Two of these side by side, 15 mm apart, make one landing leg of a 5.6 kg quadcopter, and with four legs that comes to 480 a year. With x measured outboard from the arm's pivot and height from the ground, each is held by two M3 screws at x = -7.5 and 7.5, 122 mm up, on a block whose top is at 128 mm, and it must touch the ground at x = 82. A hard landing on grass or gravel puts 41 N on each of the two, straight up.

The leg works in its own plane, so a flat plate suits it, and 480 a year are quickly nested on sheet. I rout it from 2 mm phenolic laminate.

The outer edge slants out from the block in a straight line, turns down 52 mm above the ground and runs on to the foot, and the inner edge is a bow, so the plate is deepest near the block, where the bending is greatest. Around the middle it is still 17 mm deep: 41 N x 38 mm on a section modulus of 96 mm³ gives about 16 MPa.

At the block the moment of 41 x 82 N mm goes into two screws 15 mm apart, 224 N each. With their share of the lift the worse one presses on its hole with 245 / (3 x 2) = 41 MPa, the highest figure in the plate and one to watch in drop tests.

Five more 3.2 mm holes take cross spacers, which tie the pair into a ladder so that the thin plates can't buckle sideways singly. The foot is rounded to 6 mm radius about the lowest spacer.

CAD program (CadQuery, mm):

```python
"""Leg plate. Drawn flat: x from the pivot, y above the floor."""

import cadquery as cq

M3_CLEAR = 3.2
PLATE_T = 2
Z_BOTTOM = 129
WASHER_T = 1
Z_BLOCK = Z_BOTTOM - WASHER_T
BLOCK_SCREWS = [(-7.5, 122), (7.5, 122)]
LEG_RUNGS = [(-5, 108), (29, 97.5), (51, 73.5), (73.5, 49.5), (82, 6)]
FOOT_R = 6
LEG_OUTLINE = [(87.5, 8.4), (81, 52), (15, Z_BLOCK), (-14, Z_BLOCK), (-11, 101)]
LEG_BOW = [(46, 68), (76.8, 9)]
LEG_CORNER_R = 3

foot = cq.Vector(*LEG_RUNGS[-1])
toe, heel = (
    foot + (cq.Vector(*p) - foot).normalized() * FOOT_R for p in (LEG_OUTLINE[0], LEG_BOW[1])
)
plate = (
    cq.Workplane("XY")
    .moveTo(toe.x, toe.y)
    .lineTo(*LEG_OUTLINE[1])
    .lineTo(*LEG_OUTLINE[2])
    .lineTo(*LEG_OUTLINE[3])
    .lineTo(*LEG_OUTLINE[4])
    .threePointArc(LEG_BOW[0], (heel.x, heel.y))
    .threePointArc((foot.x, foot.y - FOOT_R), (toe.x, toe.y))
    .close()
    .extrude(PLATE_T)
    # every corner but the toe
    .edges("|Z")
    .edges("not >X")
    .fillet(LEG_CORNER_R)
    .faces(">Z")
    .workplane(origin=(0, 0, 0))
    .pushPoints(LEG_RUNGS + BLOCK_SCREWS)
    .hole(M3_CLEAR)
)

result = plate
```
